- Closes the tail of a spraying drone round its fuel tank, which is fitted first.
- Datum: centre plane x = 0, aircraft's centre y = 0 (aft positive), deck top z = 0.
- It lands on a housing rim at z = 0 through (±166, 74), (±166, 205), (±108, 328) and (0, 362). Two ears, 76 wide, run out 20° aft of square and end 2 short of (±201, 236).
- M3 threads in the deck: (±161.7, 245.3), (±176.8, 204), (±60, 322).
- Bolt heads under it stand 5 high. A satellite antenna, 30 x 30 x 9, lies at (56, 292).
- The fuel tank is 118 to each side at the deck, 109 at z = 32 and 100 at z = 57. Its back is at y = 270.
- Another tank stands across the front. Its back is at y = 64 where x = ±111, and at y = 45 where x = ±166.
- Sun, spray mist, the odd petrol drip.
- Yearly need: 300.

Two heights settle the shape. Over the rim and ears a brim 12 mm high with a 2.5 mm wall leaves 9.5 mm, enough for the 5 mm bolt heads. Round the fuel tank the cover rises to 34 mm, with sides that lean 42° from upright, and clears the antenna.

The opening is 222 mm wide and leaves about 2 mm beside the tank at that height. It is narrower than the tank's base, so the cover laps over the tank's shoulders. The front is left open, since the other tank screens it. It does not seal it: a gap of 10 mm beside the fuel tank, and 29 mm at the rim's corners, lets some mist in.

ASA, injection-moulded, stands the sun and lets the antenna see the sky. Petrol attacks it, so drips must be wiped off. The brim's sides lean 8° and draw freely. Six 8 mm wells, open upward, take the screw heads below the surface.

CAD program (CadQuery, mm):

```python
"""Tail cover. The deck's top, z = 0 in the brief, lies here at TAIL_RIM, z = 702.5; x and y are the brief's."""

import math
import cadquery as cq

SIDE_ROTOR = (890, 487)
SWEEP = 20  # of the side arms, from square; all six motors stand upright
SIDE_REACH = 733  # from the fold's thread to the rotor
DECK = 3
FLOOR = 3.5
RAIL_X = 156
RAIL_W = 20
RAIL_HIGH = 640
TAIL_CLAMP = (28, 28)  # below and above the arm's axis
REAR_Z = RAIL_HIGH + FLOOR + TAIL_CLAMP[0]
TAIL_DECK_LOW = REAR_Z + TAIL_CLAMP[1]
TAIL_RIM = TAIL_DECK_LOW + DECK
TAIL_FRONT = 74
EAR_HALF = 38
EAR_FACE = -2
EAR_DEPTH = 100
TAIL_PLAN = [(RAIL_X + RAIL_W / 2, TAIL_FRONT), (RAIL_X + RAIL_W / 2, 205), (108, 328), (0, 362)]
COVER_WALL, WELL_D = 2.5, 8
COVER_BRIM, COVER_HIGH = 12, 34
COVER_CROWN = [(160, TAIL_FRONT - 60), (160, 205), (100, 320), (0, 350)]
COVER_OPENING = [(111, TAIL_FRONT - 60), (111, 218), (62, 272), (0, 272)]
COVER_EAR_SCREWS, COVER_BACK_SCREW = ((-34, 22), (-34, -22)), (60, 322)
CLEAR = {3: 3.4, 4: 4.5, 5: 5.5, 6: 6.6}
SIDES = (-1, 1)


def sin(a):
    return math.sin(math.radians(a))


def cos(a):
    return math.cos(math.radians(a))


def tan(a):
    return math.tan(math.radians(a))


def both(points):
    """The points and their images across the centre plane."""
    return [(s * x, y) for x, y in points for s in SIDES]


def whole(half):
    """A closed outline from its right half."""
    return [*half, *((-x, y) for x, y in reversed(half) if x)]


# The rear right arm's root at the rim, x along the arm
ROOT = cq.Plane(
    origin=(SIDE_ROTOR[0] - SIDE_REACH * cos(SWEEP), SIDE_ROTOR[1] - SIDE_REACH * sin(SWEEP), TAIL_RIM),
    xDir=(cos(SWEEP), sin(SWEEP), 0),
    normal=(0, 0, 1),
)
COVER_SCREWS = both([*(ROOT.toWorldCoords(p).toTuple()[:2] for p in COVER_EAR_SCREWS), COVER_BACK_SCREW])


def wall(a, b, lean):
    """The plane through a and b that leans inward by lean as it rises, as (point, outward normal)."""
    out = cq.Vector(b[1] - a[1], a[0] - b[0], 0).normalized()
    return cq.Vector(*a, TAIL_RIM), out * cos(lean) + cq.Vector(0, 0, sin(lean))


def faceted(plan, lean, height, inset=0):
    """The solid over a plan and its image across the centre plane, with sloping sides."""
    facets = [(cq.Vector(0, TAIL_FRONT - 8 * inset, TAIL_RIM), cq.Vector(0, -cos(2), sin(2)))]
    for a, b in zip(plan, plan[1:]):
        p, n = wall(a, b, lean)
        facets += [(cq.Vector(s * p.x, p.y, p.z), cq.Vector(s * n.x, n.y, n.z)) for s in SIDES]
    solid = cq.Workplane("XY", origin=(0, 0, TAIL_RIM)).rect(800, 1200).extrude(height - inset)
    for p, n in facets:
        outside = cq.Workplane(cq.Plane(origin=p - n * inset, normal=n)).rect(4000, 4000).extrude(2000)
        solid = solid.cut(outside)
    return solid


def ear(inset=0):
    """The cover's ear over the rear right arm's root, with draft."""
    back, face, half = -EAR_DEPTH, EAR_FACE - inset, EAR_HALF - inset
    return (
        cq.Workplane(ROOT)
        .polyline([(back, -half), (face, -half), (face, half), (back, half)])
        .close()
        .extrude(COVER_BRIM - inset, taper=8)
    )


def wells(grow=0):
    """Screw wells that sink from a cover's face to the seats; grow gives their outside."""
    r = WELL_D / 2 + 0.7 * grow
    cone = cq.Solid.makeCone(r, r + 100 * tan(1), 100)
    return (
        cq.Workplane("XY", origin=(0, 0, TAIL_RIM + COVER_WALL - grow))
        .pushPoints(COVER_SCREWS)
        .eachpoint(lambda place: cone.moved(place))
    )


def tail_cover_body(inset=0):
    """A low brim over the housing and its ears, and a raised frame round the fuel tank."""
    return (
        faceted(TAIL_PLAN, 8, COVER_BRIM, inset)
        .union(faceted(COVER_CROWN, 42, COVER_HIGH, inset))
        .union(ear(inset))
        .union(ear(inset).mirror("YZ"))
    )


room = tail_cover_body(COVER_WALL).cut(wells(COVER_WALL))

# The opening widens upward by 2 degrees
opening_low = cq.Wire.makePolygon(
    [cq.Vector(x, y, TAIL_RIM + 20) for x, y in whole(COVER_OPENING[:-1])], close=True
)
opening_high = opening_low.offset2D(30 * tan(2), "intersection")[0].moved(cq.Location((0, 0, 30)))
opening = cq.Workplane(obj=cq.Solid.makeLoft([opening_low, opening_high]))

screw_holes = (
    cq.Workplane("XY", origin=(0, 0, TAIL_RIM))
    .pushPoints(COVER_SCREWS)
    .circle(CLEAR[3] / 2)
    .extrude(COVER_WALL)
)

cover = tail_cover_body().cut(room).cut(opening).cut(wells()).cut(screw_holes)

result = cover
```
